- Supports one side of the pin at the foot of a demolition arm's main cylinder.
- Datum: the pin's axis and the arm's middle plane. The pin is 60 mm in diameter.
- The cylinder's eye is 80 mm wide and centred. A 15 mm cheek plate stands on each side, its inner face 75 mm from the middle.
- The cylinder's end, 110 mm in diameter, begins 48 mm from the pin's axis and swings round it.
- The cylinder pushes up to 141 kN, half to each side.
- A 10 mm web, welded to both cheeks, runs along the boss on the side away from the cylinder, and is welded to it.
- The eye must not wander sideways.
- Two per machine, 200 a year.

The cheek alone would bear 70,500 / (60 × 15) = 78 MPa on the pin, and the pin would cross an open gap beside the eye. A boss 34.5 mm long fills that gap up to 0.5 mm from the eye. It guides the eye, and with the cheek it gives 49.5 mm of bearing length, at 24 MPa.

The outside is 76 mm. The swinging cylinder end sets the limit: it passes 48 mm from the axis, and a radius of 38 mm leaves 10 mm for weld and dirt. The wall is then 8 mm.

It is turned from S355 tube, which welds readily to the cheek and the web. The web props it along its length, so that the weld round its end doesn't carry the pin's load alone. The 60 mm bore is finished in line with its partner after welding, since weld heat would pull two finished bores out of line. The program shows the finished bore; for welding, the boss is turned with one of 57 mm.

The part in OpenSCAD (millimetres):

```openscad
// Cheek boss, with its bore as finished after welding. z is the pin's axis and runs outward to the cheek; z = 0 is the end beside the eye, 40.5 mm from the arm's middle plane.

$fn = 180;

LUG_IN = 75;
LARGE_PIN_D = 60;
LARGE_BUSH_LENGTH = 80;
LARGE_BOSS_D = 76;
LARGE_EYE_SIDE = LARGE_BUSH_LENGTH / 2 + 0.5;

length = LUG_IN - LARGE_EYE_SIDE;
d = LARGE_BOSS_D;
bore = LARGE_PIN_D;

// Half section of a tube, as (radius, z) corners.
module tube_profile(d, bore, z0, z1, edge = 0.5) {
    r = d / 2;
    b = bore / 2;
    polygon([
        [b + edge, z0], [r - edge, z0], [r, z0 + edge], [r, z1 - edge],
        [r - edge, z1], [b + edge, z1], [b, z1 - edge], [b, z0 + edge]
    ]);
}

rotate_extrude()
    tube_profile(d, bore, 0, length, 0.8);
```
